The right armrest of a wheelchair is a 22 mm tube that sticks out forward from the back frame, and it needs a prop from below. The datum is a point on the axis of the back frame's 22 mm side tube, which leans back 26.3° from upright.

- The armrest's tube runs in a plane 65 mm outboard of the datum and rises forward by 5.5°. It starts 108 mm further up the side tube.
- The prop meets it 248 mm ahead of the datum and 125 mm above it.
- A user pushes down with 760 N, 200 mm along the armrest.
- Control cables are tied along the prop, and the user's elbow and clothes pass it.
- It is welded at both ends, then heat-treated with the frame. 40 a year.

The prop has to go 65 mm sideways and then 278 mm forward and up. One tube with one 90° bend does both, with no joint at the corner and nothing for sleeves or cables to catch on.

The armrest's load reaches it as a thrust: 760 × 200 / (297 × sin 21.3°) = 1400 N. Along the straight that is only 8 MPa. At the back tube the same thrust acts on a 54 mm lever and gives 76 N m, or 101 MPa in 22 × 3 mm tube. That corner decides the wall.

The 49 mm bend radius just fits: the bend begins about 5 mm outside the side tube's surface. The tube is 6061, bent soft and then notched at each end to the tube that it meets. Both ends are welded shut, so a 3 mm vent halfway along the underside lets out gas and quench water, and rain doesn't enter from above. The vent is 63 mm higher than the prop's low end, so after the quench the frame is tipped 27° forward: the prop then lies level and its water reaches the vent. Ageing dries out the rest.

CAD program (CadQuery, mm):

```python
"""Right armrest brace: x forward, y to the user's left, z up.

The origin is in the chair's middle plane; the brief's datum is at (4, -193, 139.5).
"""

import math
import cadquery as cq

VENT_D = 3  # a tube that is welded shut at both ends breathes and drains through a hole in one wall
Y = cq.Vector(0, 1, 0)


def sin(a):
    return math.sin(math.radians(a))


def cos(a):
    return math.cos(math.radians(a))


def point(origin, angle, u, v=0):
    """The side-view place that lies u along a link and v above it."""
    return origin[0] + u * cos(angle) - v * sin(angle), origin[1] + u * sin(angle) + v * cos(angle)


def at_y(p, y):
    return cq.Vector(p[0], y, p[1])


BACK_Y = 193
BACK_D = 22
BACK_WALL = 3
BACK_FOOT_ANGLE, BACK_FOOT_L, BACK_ANGLE = 66, 85, 116.3
BACK_KNEE = point((0, 0), BACK_FOOT_ANGLE, BACK_FOOT_L)
ON_BRACE, ON_ARMREST = (point(BACK_KNEE, BACK_ANGLE, s) for s in (69, 177))
REST_Y = 258
REST_SLOPE = 5.5
REST_BEND = 49
BRACE_MEETS = 297
BACK_WAY, REST_WAY = (at_y(point((0, 0), a, 1), 0) for a in (BACK_ANGLE, REST_SLOPE))


def drill_bit(at, along, d, length):
    """A cylinder centred on a point; along lies in the side view."""
    return cq.Workplane(cq.Plane(at - along * (length / 2), Y, along)).circle(d / 2).extrude(length)


root = at_y(ON_BRACE, -BACK_Y)
corner = at_y(ON_BRACE, -REST_Y)
tip = at_y(point(ON_ARMREST, REST_SLOPE, BRACE_MEETS), -REST_Y)
way = (tip - corner).normalized()

# The ends are drawn back by 4 and 14 so that their copes have blunt ears.
path = (
    cq.Workplane(cq.Plane(corner, way, way.cross(Y)))
    .moveTo(0, REST_Y - BACK_Y - 4)
    .lineTo(0, REST_BEND)
    .tangentArcPoint((REST_BEND, -REST_BEND))
    .lineTo((tip - corner).Length - 14, 0)
)
tube = (
    cq.Workplane("XZ", origin=(root.x, root.y - 4, root.z))
    .circle(BACK_D / 2)
    .circle(BACK_D / 2 - BACK_WALL)
    .sweep(path)
)

# copes
tube = tube.cut(drill_bit(root, BACK_WAY, BACK_D, 170))
tube = tube.cut(drill_bit(tip, REST_WAY, BACK_D, 170))

# vent
out = Y.cross(way)
tube = tube.cut(drill_bit((corner + tip) * 0.5 + out * (BACK_D / 2), out, VENT_D, BACK_D))

result = tube
```
